One finger should release the rear drawer of a robot vacuum; pushing it in should latch it by itself. Distances are behind the robot's centre, heights above the floor, widths about the middle.

The catch slides upright in a shaft in the drawer's back: 54.8 mm wide, from 138.8 to 155.8. Rear posts leave the back open 49 wide. A cover closes the shaft at height 12.6 and carries two springs, 5 in diameter, at 15.5 each side and 147.35 behind. Each is 15.4 long when latched and pushes up with 1.6 N.

Above, the drawer's top lies from 64 to 66 high, with a slot 20.8 × 4.5 centred at 141.8. The robot's roof starts at 66.6, with a slot 22 × 5.4 centred at 140.9. The drawer leaves rearward, and gaskets push it out with up to 20 N. Nothing may pass 175 mm radius. 150,000 a year.

The catch needs a hook upward, a ledge for the finger, and guidance that does not jam when pressed off centre.

It is one ABS moulding. The body is 54 mm wide and 28 high, so it fills the shaft and cannot tilt far. It is hollowed to side and rear walls of about 2 mm, with two ribs that carry the finger's push toward the hook.

The hook is 20 × 4 mm and reaches 1.7 mm into the roof. At the roof's underside 20 × 3.5 mm of it is left, so 20 N gives a shear of only 20/70 = 0.3 MPa. Its front slopes at 30°, so the roof presses it down as the drawer goes in; its back is upright and holds. Shoulders 30 mm wide stop it under the drawer's top.

Travel is 3.2 mm down to the cover, which drops the hook 1.5 mm clear of the roof. The ledge, 46 wide and 3 thick, stands out 5 mm between the posts. Spring pockets of 5.9 mm reach up to height 28. The mould parts at the ledge, where the piece is widest.

The front is too thick as drawn: 4.9 mm in the body and 4.5 mm in the neck under the hook. It would sink, and cool about (4.9/2)² = 6 times as long as the other walls. Before the mould is made, upright grooves must run down the whole front, hook included, to 141.8 behind the centre, with 1.2 mm ribs between them. About 2 mm of wall then stays behind the grooves, and the hook keeps at least 20 × 1.8 = 36 mm², which 20 N shears with 0.6 MPa.

The model, in CadQuery:

```python
"""Box catch. Slides up and down in the box's back; a finger presses its ledge down, and the hook leaves the bay's roof."""

import cadquery as cq

WALL = 2.0
FRAME = 3.0  # thickness of the ledge
THIN = 1.8  # roof of the spring pockets; the side and rear walls come out 0.2 thicker
DRAFT = 0.75
SMALL_FILLET = 0.9
ROOT = 0.6
TOP = 79
BOX_FLOOR = 12.6
BOX_TOP = 64
BAY_ROOF = 66.6
CATCH_X, CATCH_FRONT, CATCH_REAR, CATCH_BAR = 27, -139.2, -155.5, 15.5
CATCH_TRAVEL, CATCH_POCKET, CATCH_HOOK, CATCH_LEDGE = 3.2, 28, (20, 4), (-161, 44)


def both(x, y):
    """The point and its mirror image on the left."""
    return [(x, y), (-x, y)]


def rect(x0, x1, y0, y1, r=0):
    sketch = cq.Sketch().push([((x0 + x1) / 2, (y0 + y1) / 2)]).rect(x1 - x0, y1 - y0).reset()
    return sketch.vertices().fillet(r).reset() if r else sketch


def discs(d, centres):
    return cq.Sketch().push(centres).circle(d / 2).reset()


def drafted(sketch, start, end, angle=DRAFT):
    """Extrudes a sketch from start, where it has its size, to end; it narrows on the way by the draft."""
    return cq.Workplane("XY", origin=(0, 0, start)).placeSketch(sketch).extrude(end - start, taper=angle)


BOX_LID = BOX_TOP + WALL
CATCH_SPRINGS = both(CATCH_BAR, (CATCH_FRONT + CATCH_REAR) / 2)
CATCH_SPRING_D = 5

foot, (rear, ledge) = BOX_FLOOR + CATCH_TRAVEL, CATCH_LEDGE
width, depth = CATCH_HOOK
back = CATCH_FRONT - 0.4 - depth

catch = (
    drafted(rect(-CATCH_X - 0.2, CATCH_X + 0.2, CATCH_REAR - 0.2, CATCH_FRONT + 0.2, 1), ledge, foot, 0.55)
    .union(drafted(rect(-23, 23, rear, CATCH_REAR + 3, 2), ledge, ledge - FRAME))
    .edges(cq.selectors.NearestToPointSelector((0, CATCH_REAR - 0.2, ledge - FRAME)))
    .fillet(SMALL_FILLET)
)

# ribs carry the thumb close to the hook
ribs = (
    cq.Sketch()
    .push(both((3.2 + 5) / 2, (CATCH_REAR + CATCH_FRONT) / 2))
    .rect(5 - 3.2, CATCH_FRONT - CATCH_REAR)
    .reset()
)
hollow = (
    drafted(rect(-CATCH_X + THIN, CATCH_X - THIN, CATCH_REAR + THIN, back - 0.3, 1), ledge, foot + WALL, 0.55)
    .cut(drafted(ribs, foot, ledge, 0.55))
    .edges()
    # the floor's edges and the upright ones beside the ribs
    .filter(
        lambda e: e.Center().z < foot + WALL + 0.1
        or (e.Center().z < ledge - 1 and abs(e.Center().x) < 6)
    )
    .fillet(ROOT)
    .cut(drafted(discs(CATCH_SPRING_D + 4, CATCH_SPRINGS), foot, CATCH_POCKET + THIN))
)

# lead-in of 30 degrees
lead_in = (
    cq.Workplane("YZ")
    .polyline([
        (CATCH_FRONT, BOX_LID + 0.1),
        (CATCH_FRONT, TOP),
        (back + 0.5, TOP),
        (back + 0.5, BAY_ROOF + 1.75),
    ])
    .close()
    .extrude(width, both=True)
)

catch = (
    catch.cut(hollow)
    .cut(drafted(discs(CATCH_SPRING_D + 0.9, CATCH_SPRINGS), foot, CATCH_POCKET))
    # its shoulders stop it
    .union(drafted(rect(-width / 2 - 5, width / 2 + 5, back - 0.2, CATCH_FRONT - 0.1), ledge, BOX_TOP, 0.55))
    .union(drafted(rect(-width / 2, width / 2, back, CATCH_FRONT - 0.4), BOX_TOP, BAY_ROOF + 1.7, 0.55))
    .cut(lead_in)
)

result = catch
```
